A mount that holds an underwater camera on a dredging robot and lets the operator set its tilt by hand.

- Camera: two side faces 64 mm apart, each with an M6 thread on the tilt axis. Mass 0.8 kg.
- Camera body: 58 mm diameter, ending 28 mm behind the axis. A 70 mm bezel fills the space from 25 to 34 mm ahead of it.
- Tilt: 14° down to 28° up, held by friction at the two side faces.
- Base: flat face 41 mm below the tilt axis, with two 5.5 mm holes directly under that axis, 14 mm to each side of the middle. It ends 23 mm ahead of the axis, where its edge is bent down with an outside radius of 6 mm.
- Load: the camera's weight, 8 N, in any direction.
- Silty water, hosed down after use.
- Yearly need: 50.

A U of 3 mm stainless 304 does this with one blank and two bends. Its cheeks stand 64 mm apart inside, and the tilt holes, 6.6 mm, lie 41 mm above the base. The cheeks end 10 mm above the holes with 6 mm corners.

The width follows from the tilt. With the camera 28° up, the lower rear corner of its body swings to 11 mm behind the axis and 38.8 mm below it. That is lower than the top of the U's web, at 38 mm. A web 16 mm wide ends at 8 mm and lets the corner pass; one of 24 mm would be struck.

With the camera 14° down, the lower front edge of its bezel swings to 24.5 mm ahead of the axis and 42.2 mm below it. That is lower than the base's face, but beyond its front end. The bezel clears the base's rounded edge by 0.5 mm, of which the play of the M6 screws in their holes can take 0.3 mm.

Strength is no issue: 8 N sideways on one cheek gives 8 × 38 / 24 = 13 MPa at the bend. The inside bend radius is 3 mm, and two 5.5 mm holes in the web match the base.

CAD program (FreeCAD, mm):

```python
"""Camera fork. z = 0 is the underside of its web, which lies on the base; the tilt axis runs along y at z = 41."""

import math
import FreeCAD as App
import Part
from FreeCAD import Vector

CLEAR = {3: 3.4, 4: 4.5, 5: 5.5, 6: 6.6, 8: 9, 10: 11, 12: 13.5, 16: 17.5}  # ISO 273 medium
BOW_X = 567
DECK_Z = 360
CAMERA_AT = (591, -195, 438)
BASE_L = 73
BASE_H = 37
SHEET_T = 3
BASE_AT = (BOW_X + 1 + BASE_L / 2, CAMERA_AT[1] + 1, DECK_Z + BASE_H)
FORK_INSIDE, FORK_TOP, FORK_CORNER = 64, 10, 6
CAMERA_FORK_W = 16
FORK_BOLTS = 28


def blind_holes(shape, places, d, depth):
    """Round holes of that diameter and depth; each goes down from its place. Here they pass through the web."""
    return shape.cut([Part.makeCylinder(d / 2, depth, Vector(*place), Vector(0, 0, -1)) for place in places])


SHELF_FORK_HOLES = [(0, k * FORK_BOLTS / 2) for k in (-1, 1)]
CAMERA_FORK_H = CAMERA_AT[2] - BASE_AT[2]


def channel(width, height, thickness):
    """The section of a U, bent at a radius of one thickness; its web lies on the origin."""
    outside = width / 2
    inside = outside - thickness
    bend_y, bend_z = outside - 2 * thickness, 2 * thickness

    def line(y1, z1, y2, z2):
        return Part.LineSegment(Vector(0, y1, z1), Vector(0, y2, z2)).toShape()

    def bend(side, radius):
        middle = radius * math.sqrt(0.5)
        return Part.Arc(
            Vector(0, side * (bend_y + radius), bend_z),
            Vector(0, side * (bend_y + middle), bend_z - middle),
            Vector(0, side * bend_y, bend_z - radius),
        ).toShape()

    return Part.Face(Part.Wire([
        line(-outside, height, -outside, bend_z),
        bend(-1, 2 * thickness),
        line(-bend_y, 0, bend_y, 0),
        bend(1, 2 * thickness),
        line(outside, bend_z, outside, height),
        line(outside, height, inside, height),
        line(inside, height, inside, bend_z),
        bend(1, thickness),
        line(bend_y, thickness, -bend_y, thickness),
        bend(-1, thickness),
        line(-inside, bend_z, -inside, height),
        line(-inside, height, -outside, height),
    ]))


width = CAMERA_FORK_W
height = CAMERA_FORK_H

section = channel(FORK_INSIDE + 2 * SHEET_T, height + FORK_TOP, SHEET_T)
part = section.translated(Vector(-width / 2, 0, 0)).extrude(Vector(width, 0, 0))

corners = [
    e for e in part.Edges
    if abs(e.CenterOfMass.z - (height + FORK_TOP)) < 0.01 and abs(abs(e.CenterOfMass.x) - width / 2) < 0.01
]
part = part.makeFillet(FORK_CORNER, corners)

part = part.cut(Part.makeCylinder(CLEAR[6] / 2, 2 * FORK_INSIDE, Vector(0, -FORK_INSIDE, height), Vector(0, 1, 0)))
part = blind_holes(part, [(x, y, SHEET_T) for x, y in SHELF_FORK_HOLES], CLEAR[5], SHEET_T)

result = part
Part.show(result)
```
